A sheet-metal bridge carries three light antennas over a robot's flat top cover. Its four legs end in thin edges and need a common base on the cover. That base is your part, 60 a year.

Take the lifting column's axis as datum, y to the rear. The column is 124 mm square with 10 mm corner chamfers. Bridge and cover must come off forward together while it stands.

- The front legs are slanted in plan; their outer faces run from (±123.5, −156) to (±152.7, −122).
- The rear legs stand at y = 81, from x = ±95 to ±152.
- Cover screws, M4, come from below at (±138, −109) and (±49, −79), where nothing is reachable from above.
- At (±114, 67) M4 screws go down through your part into the body.
- The antenna and handset leads drop at (45, −106) through a grommet for a 22 mm hole.

The legs are 1.52 mm aluminium, painted with your part.

The legs are thin aluminium, so I weld them to a flat plate of the same 5052 sheet and gauge, 1.52 mm, and powder coat everything together. The plate needs only the laser.

Its shape is a wide U. The slot for the column is 126 mm across, 1 mm clear on each side, and open to the rear so that the plate draws off forward. That leaves two arms about 90 mm wide under the rear legs, and a web about 95 mm deep joining them in front of the column.

The slanted front corners follow the front legs and stand about 1 mm outside them, which gives the weld an edge to sit on. The rear edge is flush with the rear legs.

Sheet this thin can't hold a good M4 thread, and a loose nut couldn't be reached. The four forward holes are therefore 5.4 mm, for clinch nuts. The two rear ones are 4.5 mm clearance holes, and the leads get their 22 mm hole.

CAD program (OpenSCAD, mm):

```openscad
// Bridge foot, in the robot's coordinates: the column's axis is at x = 0, y = 171, and the plate's underside at z = 432.

$fn = 96;

SKIN = 1.52;
CLEAR_4 = 4.5;   // ISO 273
CLINCH_4 = 5.4;  // hole
TOP_Z = 432;
BRIDGE_Z = 535.5;
WING_LEAN = 17.5;
BRIDGE_PLAN = [[79, 12], [161, 108], [161, 252]];
LEAD_HOLE = [45, 65];
LEAD_GROMMET = 22;
COLUMN_Y = 171;
OUTER = 124;
OUTER_CORNER = 10;

BRIDGE_SCREWS = [[138, 62], [49, 92]];  // driven from below, into nuts on the bridge's foot
BRIDGE_REAR_SCREWS = [[114, 238]];

WING_RUN = BRIDGE_PLAN[1] - BRIDGE_PLAN[0];
WING_DIR = WING_RUN / norm(WING_RUN);
WING_OUT = [WING_DIR.y, -WING_DIR.x];
WING_FOOT = [31, 76];
WING_DROP = BRIDGE_Z - TOP_Z - SKIN - 0.5;

// The wing leans outwards as it drops.
function on_wing(run, drop) =
    BRIDGE_PLAN[0] + run * WING_DIR + drop * tan(WING_LEAN) * WING_OUT;

// An outline from its half on +x.
function both(half) =
    concat(half, [for (i = [len(half) - 1 : -1 : 0]) [-half[i].x, half[i].y]]);

module drill(seats, d) {
    for (p = seats)
        translate(p) circle(d = d);
}

module pair() {
    children();
    mirror([1, 0]) children();
}

// Open to the rear, so that cover and bridge lift and draw off forward with the column in place.
module column_slot() {
    a = (OUTER + 2) / 2;
    b = a - OUTER_CORNER;
    translate([0, COLUMN_Y])
        polygon(both([[b, -a], [a, -b], [a, OUTER]]));
}

module bridge_foot() {
    front = on_wing(WING_FOOT[0] - 2, WING_DROP + 3);
    rear = on_wing(WING_FOOT[1], WING_DROP + 3);
    translate([0, 0, TOP_Z])
        linear_extrude(height = SKIN)
            difference() {
                polygon(both([front, rear, [rear.x, BRIDGE_PLAN[2].y]]));
                column_slot();
                pair() drill(BRIDGE_SCREWS, CLINCH_4);
                pair() drill(BRIDGE_REAR_SCREWS, CLEAR_4);
                drill([LEAD_HOLE], LEAD_GROMMET);
            }
}

bridge_foot();
```
